This plate closes the body of a small quadcopter and carries its battery and action camera. Datum: craft centre, y toward the nose.

- Rests on eight standoffs with M3 threads at (±16.25, 50.5), (±15.25, 26.25), (±15.25, -26.25) and (±11.75, -69).
- The battery lies on it from the second standoff row rearward, so nothing may stand up there. Straps up to 18 mm wide hold it.
- Two upright camera plates, 3 mm thick, enter it at x = ±10 to ±13, y = 46 to 52, with tabs 2 mm high. Ahead of y = 57 they rise past it.
- An antenna mount rises through its rear end: 4.4 mm wide at y = -65, 14.6 mm at y = -73.8.
- A lead may pass up through it on the centre line, between y = 19 and 38, with a cable tie to hold it at y = 41.
- Propellers sweep circles of 76 mm radius about (±109, ±78) at its height.
- Payload presses with 34 N. Screw ends lie 2 mm below its underside.
- Radio antennas work nearby. 200 a year.

The plate must be flat on top, stiff enough to stay off the screws below, and transparent to radio. I rout it from 2 mm phenolic laminate, which does not conduct.

With 34 N at the middle of the 52.5 mm span and 25.6 mm of width left beside the strap slots, it sags 34 x 52.5³ / (48 x 7,000 x 17) = 0.9 mm, under half the room.

The six screws under the battery are countersunk flush; the front two holes are plain. The outline is 40.6 mm across at its widest, well clear of the propeller circles, and narrows between the standoffs. Three pairs of strap slots, 3.5 mm wide and at least 19.3 mm long, let the battery shift to balance the craft. The camera slots have 0.15 mm of play a side and relieved corners, since the cutter is round. A V-shaped notch at the rear clears the antenna mount. The top edge is broken by 0.4 mm.

The model, in CadQuery:

```python
"""Top plate."""

import cadquery as cq

TOP_T = 2
CHEEK_T = 3
EDGE_BREAK = 0.4
M3_CLEAR = 3.2
M3_SINK = 6.72
RELIEF_R = 0.85  # corner reliefs of tabs and slots
TAB_PLAY = 0.15
POST_ROWS = ((16.25, 50.5), (15.25, 26.25), (15.25, -26.25), (11.75, -69))
POSTS = [(side * x, y) for x, y in POST_ROWS for side in (-1, 1)]
TOP_HALF = [(0, 54.5, 10), (8, 55.5, 2), (9.5, 56.8, 1), (14.5, 56.8, 1.5), (20.3, 52.8, 2.5), (20.3, 48, 2.5), (14.3, 42, 3), (14.3, 34, 3), (19.5, 29, 2.5),
            (19.5, 23.5, 2.5), (16.3, 19.5, 3), (16.3, -19.5, 3), (19.5, -23.5, 2.5), (19.5, -29, 2.5), (14.5, -35, 3), (14.5, -64, 3),
            (16, -66.5, 2), (16, -71, 2), (13.5, -73.5, 2), (7.8, -73.5, 1.5), (2.5, -64.3, 1.5)]
LEAD_OPENING = [(1.5, 38, 1.5), (5, 34.5, 1.5), (5, 22.5, 1.5), (1.5, 19, 1.5)]
TIE_SLOT_Y, TIE_SLOT = 41, (4, 1.8)
STRAP_SLOTS, STRAP_SLOT_W = ((10.7, 0, 19.3), (10.7, -23, -3.5), (7.5, -55, -29.5)), 3.5  # x, y from, y to
BAY_W = 20
UPPER_TAB = (46, 52)


def outline(corners):
    """A polygon of (x, y, radius) corners, rounded."""
    points = [c[:2] for c in corners[::-1]]
    shape = cq.Sketch().polygon(points + points[:1])
    for x, y, r in corners:
        if r:
            shape = shape.reset().vertices(cq.selectors.NearestToPointSelector((x, y, 0))).fillet(r)
    return shape.reset()


def both_sides(half):
    """The corners of a right half, with their mirror images."""
    return half + [(-x, y, r) for x, y, r in half[::-1] if x]


def tab_slot(y0, y1, side):
    """A slot for a camera plate's tab, with its corners relieved."""
    w, h, inset = CHEEK_T + 2 * TAB_PLAY, y1 - y0 + 2 * TAB_PLAY, 0.65 * RELIEF_R
    return (
        cq.Workplane("XY", origin=(side * (BAY_W + CHEEK_T) / 2, (y0 + y1) / 2, 0))
        .rect(w, h)
        .extrude(TOP_T)
        .rarray(w - 2 * inset, h - 2 * inset, 2, 2)
        .circle(RELIEF_R)
        .extrude(TOP_T)
    )


plate = (
    cq.Workplane("XY")
    .placeSketch(outline(both_sides(TOP_HALF)))
    .extrude(TOP_T)
    .faces(">Z")
    .edges()
    .chamfer(EDGE_BREAK)
)
plate = plate.cut(cq.Workplane("XY").placeSketch(outline(both_sides(LEAD_OPENING))).extrude(TOP_T))
plate = plate.cut(cq.Workplane("XY").center(0, TIE_SLOT_Y).slot2D(*TIE_SLOT).extrude(TOP_T))
for side in (-1, 1):
    plate = plate.cut(tab_slot(*UPPER_TAB, side))
    for x, y0, y1 in STRAP_SLOTS:
        plate = plate.cut(
            cq.Workplane("XY")
            .center(side * x, (y0 + y1) / 2)
            .rect(STRAP_SLOT_W, y1 - y0)
            .extrude(TOP_T)
            .edges("|Z")
            .fillet(1)
        )

result = (
    plate.faces(">Z")
    .workplane(origin=(0, 0, TOP_T))
    .pushPoints(POSTS[:2])
    .hole(M3_CLEAR)
    .pushPoints(POSTS[2:])
    .cskHole(M3_CLEAR, M3_SINK, 90)
)
```
